A 3 W laser diode gives off 6.6 W of heat and travels on a light slide. It needs a body that cools it and holds the optics. Rooms reach 30 °C, and the body must stay below 65 °C.

From the centre of the lower end: a brass holder, 11.97 mm in diameter, slides in from above and fills height 0 to 30. Its 14 mm flange rests on the top face. It must be locked from the rear with an M3 screw at height 13.5.

Four M2.5 screws from above, on a 24 mm square, reach 6.8 mm into the top. A temperature probe, 1.9 x 10 mm, goes into the top at (-6.3, 6.3). A fan blows down through a 26.4 mm square opening with blocked corners.

Neighbours pass 17 mm from the axis in front and 17.5 mm behind. Keep it light, as every gram is moved. Quantity: 30,000 a year.

All fins run along the beam, the same way as the air, so the section is constant and can be extruded. Pieces are sawn from a 6063 bar, then bored, drilled, tapped and anodised black.

The block is 30 mm square and 30 mm long, which leaves 2 mm to the nearest neighbour. Slots 1.2 mm wide at a pitch of 2.3 mm give about 140 cm² of surface. At 25 W/m²K under the fan, the rise is 6.6 / (0.014 x 25) = 19 K, or about 49 °C in a 30 °C room. This has to be confirmed by test.

Slot depth follows what lies behind. The middle slots are 6.8 mm deep and leave about 2.3 mm round the 12 mm bore. The outermost are only 1.2 mm deep, to spare the corner threads. The rear face leaves out its two middle slots, so the locking screw has solid metal for its thread.

The M2.5 threads are 7.8 mm deep for 6.8 mm of screw. The block weighs about 45 g.

CAD program (build123d, mm):

```python
"""Heat sink."""

from math import radians, tan
from build123d import *

DRAFT = 0.5  # degrees, the default taper in rounds(); every call here sets its own
LEAD_IN = 0.4  # chamfer at the upper mouth of the bore
SINK_W = 30
SINK_SLOTS = 10
SINK_PITCH = 2.3
SINK_SLOT_W = 1.2
SINK_H, SINK_DEPTHS, SINK_BORE = 30, (1.2, 4.6, 6, 6.5, 6.8), 12  # slot depths from the corner inward
STACK_D = 2.5
STACK_THREAD = 7.8
STACK_DRILL_D = 2.05
STACK_DRILL = 9.2
SET_SCREW_D = 3
SET_SCREW_Z = 13.5
PROBE = (-6.3, 6.3)
PROBE_L = 10
FAN_HOLES = 24
FAN_CORNERS = [(x * FAN_HOLES / 2, y * FAN_HOLES / 2) for x in (-1, 1) for y in (-1, 1)]
UP = (Align.CENTER, Align.CENTER, Align.MIN)
CUT = Mode.SUBTRACT


def rounds(points, z, d, height, draft=DRAFT, mode=Mode.ADD):
    """Round bosses or holes that are d across at level z."""
    turn = (0 if height > 0 else 180, 0, 0)
    with Locations([(x, y, z) for x, y in points]):
        if draft:
            Cone(d / 2, d / 2 - abs(height) * tan(radians(draft)), abs(height), rotation=turn, align=UP, mode=mode)
        else:
            Cylinder(d / 2, abs(height), rotation=turn, align=UP, mode=mode)


def lead_in(points, z, d, way):
    """Chamfers the mouths, at level z, of bores that go up (1) or down (-1) from there."""
    rounds(points, z, d + 2 * LEAD_IN, way * 2 * LEAD_IN, 45, CUT)


def sink_slots(face):
    """Place and depth of each slot in a face; the rear one (0) leaves out the two middle slots for the set screw."""
    rows = [(k, min(k, SINK_SLOTS - 1 - k)) for k in range(SINK_SLOTS)]
    return [((k - (SINK_SLOTS - 1) / 2) * SINK_PITCH, SINK_DEPTHS[row]) for k, row in rows if face or row < len(SINK_DEPTHS) - 1]


point = STACK_DRILL_D / 2 / tan(radians(59))
with BuildPart() as sink:
    with BuildSketch():
        Rectangle(SINK_W, SINK_W)
        for face in range(4):
            for at, depth in sink_slots(face):
                with Locations(Rot(Z=90 * face) * Pos(at, SINK_W / 2)):
                    SlotOverall(2 * depth, SINK_SLOT_W, rotation=90, mode=CUT)
    extrude(amount=SINK_H)
    rounds([(0, 0)], 0, SINK_BORE, SINK_H, 0, CUT)
    lead_in([(0, 0)], SINK_H, SINK_BORE, -1)
    rounds(FAN_CORNERS, SINK_H, STACK_D, -STACK_THREAD, 0, CUT)
    rounds(FAN_CORNERS, SINK_H, STACK_DRILL_D, -STACK_DRILL, 0, CUT)
    rounds([PROBE], SINK_H, STACK_DRILL_D, -PROBE_L, 0, CUT)
    with Locations([(x, y, SINK_H - STACK_DRILL - point) for x, y in FAN_CORNERS] + [(*PROBE, SINK_H - PROBE_L - point)]):
        Cone(0, STACK_DRILL_D / 2, point, align=UP, mode=CUT)
    with Locations((0, 0, SET_SCREW_Z)):
        Cylinder(SET_SCREW_D / 2, SINK_W / 2, rotation=(-90, 0, 0), align=UP, mode=CUT)

result = sink.part
```
